This is the rear half of an overhead runway beam for a sheet-loading carriage. Measure from its front end, where a 10 mm diaphragm joins it to the front half. A 30 mm end plate closes it at 3805 mm. A support arm meets its right face at 1995 mm, through a pad 200 mm high. On the top and underside lie rail seats that reach from 51 to 101 mm left of the beam's centre line, and they need flat metal under their whole width. The loaded carriage weighs 22.6 kN and puts up to 26 kN m on the joint; sag over the 4600 mm between supports should stay below 5 mm. It works indoors in dust. We need 60 a year.

The seats settle the width. They reach 101 mm from the centre line, and a hollow section with a 9 mm wall loses at least 18 mm at each corner. A 220 mm section is flat only to 92 mm; 250 mm is flat to 107 mm. Its side is then flat over 214 mm, enough for the 200 mm pad. That holds for the 18 mm corners drawn here. EN 10219 allows up to three walls, 27 mm, which would leave it flat only to 98 mm, 3 mm short of the seats' edge; so the tube must be ordered with corners of 24 mm at most.

With 250 × 250 × 9 in S355, 26 kN m gives about 40 MPa, and the whole span sags about 3 mm. Stiffness, not strength, uses up the section.

It is a plain length of 3805 mm, sawn square at both ends. It has no holes: seats, pad and plates are all welded to it, and the faces that guide the carriage are ground afterwards on the finished beam, so the tube itself needs no machining beyond a weld bevel at its front end. The diaphragm is flush with the tube, so a square end would leave the weld no groove, and a shallow seam would carry the 26 kN m in place of the full 9 mm wall. This end is therefore bevelled at 45° all round from outside, 8 mm deep; the 1 mm nose that is left melts into the root run. The finished weld is ground flush where the seats cross it, and on the left face, where the ledge for the drive's rack does. The front half meets the diaphragm's other side in the same way and carries the same moment, so its designer is asked for the same 8 mm bevel at its rear end.

The model, in build123d:

```python
"""Rear beam."""

from build123d import *

BEAM = (250, 250, 9)
BEAM_HALF = 3840
END_T = 30
SPLICE_T = 10
BEAM_TUBE = BEAM_HALF - END_T - SPLICE_T / 2
WELD_BEVEL = 8  # leaves a nose of 1 on the wall


def corner_radius(wall, stated=None):
    return stated or 2 * wall


def hollow(w, h, wall, corner=None):
    """Cold-formed hollow section."""
    r = corner_radius(wall, corner)
    with BuildSketch() as section:
        RectangleRounded(w, h, r)
        RectangleRounded(w - 2 * wall, h - 2 * wall, r - wall, mode=Mode.SUBTRACT)
    return section.sketch


section = BEAM
length = BEAM_TUBE

with BuildPart() as tube:
    extrude(hollow(*section), length)
    chamfer(tube.faces().sort_by(Axis.Z)[0].outer_wire().edges(), WELD_BEVEL)  # groove for the weld to the diaphragm

result = tube.part
```
